Beside the ports of a server card, each port has three LEDs whose light is led to the bracket by a clear three-bar guide; this part holds the guide on the board and keeps stray light out of the neighbouring bars. With y from the board's front edge and z from its surface, the bars are 1.5 x 1.8 in section. They rise from z = 1 at y = 11.6, 14.4 and 17.2 and turn forward at z = 5.3, 8.1 and 10.9. Ties 0.9 wide join them at y = 4 and 8, in the half of their thickness on the -x side. The guide's gate is on the back of the rearmost bar, at z = 5.3. The board has 1.5 holes at y = 4 and 20, 0.9 to the +x side of the bars' middle. The bracket's inner face is at y = -1.04, the next unit stands 5.4 away, and nothing may rise above z = 14.47. Plastic must be V-0. Four go on each card, 120,000 a year.

White V-0 polycarbonate reflects stray light back into its own channel, and injection moulding suits the number.

The body is a plate 3 thick with three channels open to one side, so the guide drops in sideways and the mould needs no slides. Channels are 1.8 wide round the 1.5 bars, and ribs of 1.0 part them. Notches take the ties and the gate. Hollows at the front and rear keep most walls at 1.0 to 1.2, and faces have 1° of draft. Only the foot's +x side is solid, 2.3 thick: it sets the cooling time and may sink a little, out of sight inside the server.

A foot 5.2 wide and 2.4 high steadies the tall body, and still leaves 0.2 to the next unit. Two six-sided pegs measure 1.6 over their corners, which crush in the 1.5 holes and hold without glue.

Two lugs on the ribs are heat-staked into heads 3.2 long that reach over the ties and lock the guide in.

The model, in FreeCAD:

```python
"""Indicator housing."""

import math

import FreeCAD as App
import Part
from FreeCAD import Vector

SLIT = 0.3
LAMP_Z = [5.3 + 2.8 * i for i in range(3)]
PIPE, PIPE_PLAY, TIE_Y, TIE_W, DRAFT = 1.8, 0.3, (4, 8), 0.9, 1
LED_Y = [11.6 + 2.8 * i for i in range(3)]
HOUSING_Y, HOUSING_W, HOUSING_H, HOUSING_WALL, FOOT_W, FOOT_H = (1.8, 21.8), 3, 12.8, 1, 5.2, 2.4
HOUSING_PEG_Y = (4, 20)
PEG_D = 1.6
PEG_L = 2
LUG_L, LUG_HEAD_L, LUG_HEAD_H = 1.2, 3.2, 0.5


def span(x, y0, y1, z0, z1, radius=0):
    """A rectangle between two pairs of coordinates."""
    corners = [Vector(x, y0, z0), Vector(x, y1, z0), Vector(x, y1, z1), Vector(x, y0, z1)]
    if not radius:
        return Part.makePolygon(corners + corners[:1])
    arcs = []
    for i, corner in enumerate(corners):
        before = (corners[i - 1] - corner).normalize() * radius
        after = (corners[(i + 1) % 4] - corner).normalize() * radius
        middle = corner + (before + after) * (1 - math.sqrt(0.5))
        arcs.append(Part.Arc(corner + before, middle, corner + after))
    edges = []
    for i, arc in enumerate(arcs):
        edges.append(Part.LineSegment(arcs[i - 1].EndPoint, arc.StartPoint).toShape())
        edges.append(arc.toShape())
    return Part.Wire(edges)


def drafted(x, depth, y0, y1, z0, z1, radius=0):
    """A block on a span at x that narrows along its depth."""
    inset = abs(depth) * math.tan(math.radians(DRAFT))
    start = span(x, y0, y1, z0, z1, radius)
    end = span(
        x + depth, y0 + inset, y1 - inset, z0 + inset, z1 - inset, radius - inset if radius else 0
    )
    return Part.makeLoft([start, end], True, True)


def light_path(y, z, width, front, bottom):
    """A bar that rises from an LED at y and runs forward at height z."""
    return [
        (front, y + width / 2, z - width / 2, z + width / 2),
        (y - width / 2, y + width / 2, bottom, z),
    ]


staked = True

w, rib, (front, rear) = HOUSING_WALL, LAMP_Z[1] - LAMP_Z[0] - PIPE, HOUSING_Y
overhang = (FOOT_W - HOUSING_W) / 2
floor = PIPE / 2
mouth = -PIPE / 2

blocks = []
for height, more in ((HOUSING_H, 0), (FOOT_H, overhang)):
    for depth in (HOUSING_W - PIPE + more, -PIPE - more):
        blocks.append(drafted(floor, depth, front, rear, -w, height))
housing = blocks[0].multiFuse(blocks[1:]).removeSplitter()
below = Part.makeBox(20, 60, 5, Vector(-10, -30, -5))
housing = housing.cut(below)

# A channel for each light path, coring, and notches for the pipe's gate and ties
cores = [
    (front + w, LED_Y[0] - PIPE / 2 - w, w, LAMP_Z[0] - PIPE / 2 - w, w / 2),
    (LED_Y[-1] + PIPE / 2 + w, rear - w, w, HOUSING_H - w, w / 2),
    (LED_Y[-1], rear - 2 * w, LAMP_Z[0] - PIPE / 2, LAMP_Z[0] + PIPE / 2),
]
for y, z in zip(LED_Y, LAMP_Z):
    cores += light_path(y, z, PIPE, front - w, -w)
for core in cores:
    housing = housing.cut(drafted(mouth - overhang, PIPE + overhang, *core))
notch = TIE_W + PIPE_PLAY
for y in TIE_Y:
    tie = drafted(mouth, PIPE / 2, y - notch / 2, y + notch / 2, LAMP_Z[0], LAMP_Z[-1])
    housing = housing.cut(tie)

# Lugs on the ribs, heat-staked over the ties
length = LUG_HEAD_L if staked else LUG_L
lug_h = LUG_HEAD_H * LUG_HEAD_L / length
for y, z in zip(TIE_Y, LAMP_Z):
    corner = Vector(mouth - lug_h, y + (notch + LUG_L - length) / 2, z + PIPE / 2)
    housing = housing.fuse(Part.makeBox(lug_h, length, rib, corner))

# Six-sided pegs, whose corners crush in the board's holes
angles = [math.radians(30 + 60 * i) for i in range(6)]
points = [Vector(PEG_D / 2 * math.cos(a), PEG_D / 2 * math.sin(a), -PEG_L) for a in angles]
peg = Part.Face(Part.makePolygon(points + points[:1])).extrude(Vector(0, 0, PEG_L))
tip = [e for e in peg.Edges if all(v.Z < -PEG_L + 0.01 for v in e.Vertexes)]
peg = peg.makeChamfer(SLIT, tip)
for y in HOUSING_PEG_Y:
    housing = housing.fuse(peg.translated(Vector(PIPE / 2, y, 0)))

result = housing.removeSplitter()
Part.show(result)
```
